A small air gripper has two jaws, each a lever that turns a piston's lift into a finger's swing. One part number must serve both sides, turned half a turn about the vertical. Datum: the jaw's pivot; x outward, z up toward the fingertip.

- Pivot: a fixed, hardened 2 mm pin, greased; no bush.
- Drive: a 2 mm pin at x = −6, moving straight up 1.6 and down 0.2 mm. The opposite jaw, pivoted at x = −12, takes the same pin. Both work inside a fork 2.3 mm wide, whose floor is 3.5 mm below the pin.
- The jaw runs in a 2.2 mm slit and is slid in from the side after the drive pin is in place.
- A fixed bridge ends at x = −0.7, between z = 4.5 and 7.
- The finger fixes with two M2 screws at x = 1.9, z = 9.7 and 14.7.
- Loads: 18 N sideways in any direction at the outer screw; 0.3 N·m about the pivot. Three cycles a second.
- Quantity: 6,000 a year.

Two bare steel pins rub in this lever at three cycles a second, so it is 420 stainless, hardened. At 6,000 a year one mould pays, and metal injection moulding gives the outline, with the pivot hole, drive slot and sides finished afterwards.

The thickness is 2.1 mm, ground to run in the slit. To share the fork with its opposite, the arm is halved to 0.95 mm from x = −3.5; turned round, the same piece fills the other half. The arm ends in an open slot 2.04 mm wide, with a flared mouth, so the jaw slides onto the pin. The pin's distance from the pivot grows from 6.0 to 6.2 mm, and the slot allows it.

The finger is 4 mm wide. At the inner screw hole, 18 N × 5 mm across the thickness gives about 75 MPa. The pivot hole is 2.03 mm.

CAD program (FreeCAD, mm):

```python
"""Jaw. Bell crank with the finger up and the arm toward -x. stock: what the moulding leaves for grinding the sides and milling the drive slot."""

import FreeCAD as App
import Part
from FreeCAD import Vector

TIP_Z = 51
LEAD_IN = 0.3  # flare on each side of the drive slot's mouth
PIN_D = 2
PIVOT_Z = 33.8
JAW_SLOT = 2.2
JAW_T = JAW_SLOT - 0.1
FINGER_X, FINGER_W = 1.9, 4
FINGER_L = TIP_Z - PIVOT_Z
FINGER_HOLE_D, FINGER_SINK_D = 2.2, 2.6  # ISO 273 fine clearance for M2 finger screws
FINGER_HOLE_END, FINGER_HOLE_PITCH = 2.5, 5
FINGER_HOLE_ZS = (FINGER_L - FINGER_HOLE_END, FINGER_L - FINGER_HOLE_END - FINGER_HOLE_PITCH)
JAW_EDGE = 0.15
PIVOT_HOLE_D = PIN_D + 0.03  # greased plain bearing
ARM_L, ARM_H, ARM_T, LAP_X = 7.2, 4.6, 0.95, 3.5  # halved arm that overlaps the other jaw's
HEEL_R, THROAT_R, ARM_TIP_R = 3, 1.5, 0.4
DRIVE_SLOT_W, SLOT_ROOT_X = PIN_D + 0.04, 5.8
stock = 0
pivot_hole_d = PIVOT_HOLE_D


def edges_at(shape, *corners):
    """Edges across the jaw's thickness at the given (x, z) corners."""
    return [e for e in shape.Edges
            if any(e.CenterOfMass.distanceToPoint(Vector(x, 0, z)) < 1e-4 for x, z in corners)]


def countersunk_hole(x, z, radius, sink_radius):
    """Through hole along y, countersunk at 90 degrees from both sides."""
    hole = Part.makeCylinder(radius, 2 * half, Vector(x, -half, z), Vector(0, 1, 0))
    sinks = [Part.makeCone(sink_radius, 0, sink_radius, Vector(x, side * half, z), Vector(0, -side, 0))
             for side in (-1, 1)]
    return [hole] + sinks


inner, outer, half = FINGER_X - FINGER_W / 2, FINGER_X + FINGER_W / 2, JAW_T / 2 + stock
corners = [(-ARM_L, -ARM_H / 2), (outer, -ARM_H / 2), (outer, FINGER_L), (inner, FINGER_L), (inner, ARM_H / 2), (-ARM_L, ARM_H / 2)]
outline = Part.makePolygon([Vector(x, -half, z) for x, z in corners + corners[:1]])
jaw = Part.Face(outline).extrude(Vector(0, 2 * half, 0))
jaw = jaw.makeFillet(HEEL_R, edges_at(jaw, (outer, -ARM_H / 2)))
jaw = jaw.makeFillet(THROAT_R, edges_at(jaw, (inner, ARM_H / 2)))
jaw = jaw.makeFillet(ARM_TIP_R, edges_at(jaw, (-ARM_L, -ARM_H / 2), (-ARM_L, ARM_H / 2)))
jaw = jaw.makeChamfer(JAW_EDGE, edges_at(jaw, (inner, FINGER_L), (outer, FINGER_L)))
jaw = jaw.makeChamfer(JAW_EDGE + stock, [e for e in jaw.Edges if abs(abs(e.CenterOfMass.y) - half) < 1e-4])

# half lap
jaw = jaw.cut(Part.makeBox(ARM_L, JAW_T, 2 * ARM_H, Vector(-LAP_X - ARM_L, -JAW_T / 2 - ARM_T, -ARM_H)))

# open slot for the drive pin, with a flared mouth and a round root
slot_r = DRIVE_SLOT_W / 2 - stock
mouth = DRIVE_SLOT_W / 2 + LEAD_IN
flare_x = -ARM_L + mouth - slot_r
root_top = Vector(-SLOT_ROOT_X, -half, slot_r)
root_bottom = Vector(-SLOT_ROOT_X, -half, -slot_r)
flare = Part.makePolygon([
    root_top,
    Vector(flare_x, -half, slot_r),
    Vector(-ARM_L, -half, mouth),
    Vector(-ARM_L - mouth, -half, 0),
    Vector(-ARM_L, -half, -mouth),
    Vector(flare_x, -half, -slot_r),
    root_bottom,
])
root = Part.Arc(root_bottom, Vector(-SLOT_ROOT_X + slot_r, -half, 0), root_top).toShape()
slot = Part.Face(Part.Wire(flare.Edges + [root])).extrude(Vector(0, 2 * half, 0))
jaw = jaw.cut(slot)

# pivot and finger holes, countersunk from both sides
holes = countersunk_hole(0, 0, pivot_hole_d / 2, PIVOT_HOLE_D / 2 + JAW_EDGE + stock)
for z in FINGER_HOLE_ZS:
    holes += countersunk_hole(FINGER_X, z, FINGER_HOLE_D / 2, FINGER_SINK_D / 2 + stock)
for hole in holes:
    jaw = jaw.cut(hole)

result = jaw.removeSplitter()
Part.show(result)
```
